Two robots a year each need one bracket for the free rear end of a horizontal lead screw, under a deck. The screw's thrust is taken at its other end.

From the screw's axis, in mm:
- Bearing: 22 outside, 4.5 wide under a 25 x 1.5 flange that sits on the rear face.
- Deck underside: 28.4 above.
- Two blocks hang from the deck behind the bracket, 15.9 wide, centred 29.5 to each side, reaching down to 3 above the axis. Each has a 5.8 hole for an M5 screw, 12 above the axis.
- A guide rail ends against the front face: 31.75 wide, 19.05 high, centred 38 below. It has two M5 threads 16 apart. Its height is set with a feeler gauge at assembly.
- A bearing cap on the rear takes three M3 screws on a 48 circle, one straight up.

At worst the rail pulls 0.75 kN down. Indoors.

All the interfaces lie in one plane, so this is a flat plate: 6061, laser-cut, then drilled in a jig. I use 6.35 mm because it holds the bearing's full 4.5 mm body and gives the M5 screws 1.2 diameters of thread. Clamped to 5 kN each, the rail's two screws hold 1.5 kN by friction at 0.15.

The bearing seat is finished to 21.99 mm with a 0.4 mm lead-in from the rear, where the flange lies. The three cap holes and the two block holes are threaded, so no nuts are needed.

The rail's two holes are 6.6 mm for M5 screws. That gives 0.8 mm each way to set its height before tightening.

The plate is 75 mm wide at the top, to cover both blocks, and narrows to 34 mm at the rail. Its top edge stays 0.2 mm below the deck, so the deck does not locate it. The blocks set it only fore and aft: their 5.8 mm holes leave the M5 screws 0.4 mm each way. Before these are tightened, the bearing is lined up with the lead screw, by up to 0.2 mm upward and 0.4 mm down or sideways.

CAD program (OpenSCAD, mm):

```openscad
// Hanger. y is up, and the screw's axis is at x = 0, y = 226; z runs rearward from the front face.

$fn = 96;
eps = 0.01;

PLATE = 6.35;
LEAD_IN = 0.4;
BEARING_PRESS = 0.01;
F6900 = [10, 15, 22, 4.5, 25, 1.5];
SCREW_Z = 226;
NUT_H = 44.45;
SHOE_T = 5.8;
SHOE_PLAY = 0.4;
NUT_RAIL_H = 19.05;
NUT_RAIL_SCREW_X = 8;
NUT_RAIL_Z = SCREW_Z - NUT_H / 2 - SHOE_T - SHOE_PLAY - NUT_RAIL_H / 2;
NUT_RAIL_HOLE = 6.6; // wide for its M5 screws: the rail's height is set with a feeler gauge
NUT_RAIL_SCREWS = [for (side = [-1, 1]) [side * NUT_RAIL_SCREW_X, NUT_RAIL_Z]];
DECK_Z = 254.4;
HANGER_BLOCK = 15.875;
HANGER_BLOCK_H = 25.4;
HANGER_SCREW = [29.5, 238];
CAP_CIRCLE = 48;
CORNER = 2;

function polar(radius, angle, centre = [0, 0]) =
    centre + radius * [cos(angle), sin(angle)];

function circle_of(diameter, count, start = 0, centre = [0, 0]) =
    [for (k = [0 : count - 1]) polar(diameter / 2, start + 360 * k / count, centre)];

module holes(diameter, spots) {
    for (spot = spots)
        translate([spot[0], spot[1], -eps])
            cylinder(d = diameter, h = PLATE + 2 * eps);
}

// A press seat through the plate for a ring of that diameter, with its lead-in at the top face.
module seat(diameter, spot) {
    radius = (diameter - BEARING_PRESS) / 2;
    holes(2 * radius, [spot]);
    translate([spot[0], spot[1], PLATE - LEAD_IN])
        cylinder(r1 = radius, r2 = radius + LEAD_IN + eps, h = LEAD_IN + eps);
}

module outline() {
    x = HANGER_SCREW[0] + HANGER_BLOCK / 2;
    top = DECK_Z - 0.2;
    half = [
        [17, NUT_RAIL_Z - NUT_RAIL_H / 2],
        [17, 195],
        [28, 210],
        [28, DECK_Z - HANGER_BLOCK_H],
        [x, DECK_Z - HANGER_BLOCK_H],
        [x, top]
    ];
    // outer corners, then inner corners
    offset(r = CORNER) offset(delta = -CORNER)
        offset(r = -CORNER) offset(delta = CORNER)
            polygon(concat(half, [for (i = [len(half) - 1 : -1 : 0]) [-half[i][0], half[i][1]]]));
}

difference() {
    linear_extrude(PLATE) outline();
    seat(F6900[2], [0, SCREW_Z]);
    holes(3, circle_of(CAP_CIRCLE, 3, 90, [0, SCREW_Z]));
    holes(5, [for (side = [-1, 1]) [side * HANGER_SCREW[0], HANGER_SCREW[1]]]);
    holes(NUT_RAIL_HOLE, NUT_RAIL_SCREWS);
}
```
